The nose of our small combat robot needs a replaceable front plate. It takes the rams, and its lower edge slides on the arena floor as the robot's third point of support.

The nose slopes at 48° to the body's floor. Measure up the slope from the corner where it meets the floor's underside. The body is 152.4 mm wide and its side tabs end 35 mm up. It offers 6-32 threads 13.2 and 29 mm up, 70 mm each side of the centreline. A folded lip, 126 mm wide, backs the plate up to 15.5 mm. Above that the nose is open between side tabs 127 mm apart. The sliding edge must lie 5.4 mm below the corner, along the slope.

Design for 100 N square to the plate, anywhere on it. Indoor use, 600 a year.

This plate has to give and spring back, so I choose polycarbonate sheet, routed to a plain rectangle.

The worst ram lands mid-width. Leaving out the lip's help, the plate is a beam between screws 140 mm apart: 100 × 140/4 = 3,500 N mm. With 43.5 mm of height and 3 mm of thickness the section is 65 mm³, which gives 54 MPa, just below yield at about 60. A 2 mm sheet would see 121 MPa. Near the top edge less of the height shares the load and the plate will bow a good deal, so a hit there should be tested.

It runs from 5.4 mm below the corner to 38.1 mm above it, so it covers the tabs' ends. At 154 mm wide it stands 0.8 mm past the body on each side, and the plate takes a scrape before the sheet metal does. Four 3.8 mm holes clear the 6-32 screws, and the corners are rounded by 0.5 mm.

CAD program (CadQuery, mm):

```python
"""Wedge, drawn flat: y runs up the slope from the plate's lower edge, 5.4 mm below the nose's corner; z = 0 is the face that lies on the nose."""

import cadquery as cq

NO6 = dict(d=3.5, pitch=0.794, core=2.7, clear=3.8)  # 6-32
ARMOUR_Y = 70
WEDGE_SCREWS = (13.2, 29)  # up the slope
WEDGE_T = 3
WEDGE_Y = 77
WEDGE_SPAN = (-5.4, 38.1)  # from and to, up the slope
ARMOUR_CORNER_R = 0.5
SIDES = (-1, 1)  # right, left
WEDGE_HOLES = [(s * ARMOUR_Y, up - WEDGE_SPAN[0]) for s in SIDES for up in WEDGE_SCREWS]

wedge = (
    cq.Workplane("XY")
    .box(2 * WEDGE_Y, WEDGE_SPAN[1] - WEDGE_SPAN[0], WEDGE_T, centered=(True, False, False))
    .edges("|Z")
    .fillet(ARMOUR_CORNER_R)
)
holes = cq.Workplane("XY").pushPoints(WEDGE_HOLES).circle(NO6["clear"] / 2).extrude(WEDGE_T)

result = wedge.cut(holes)
```
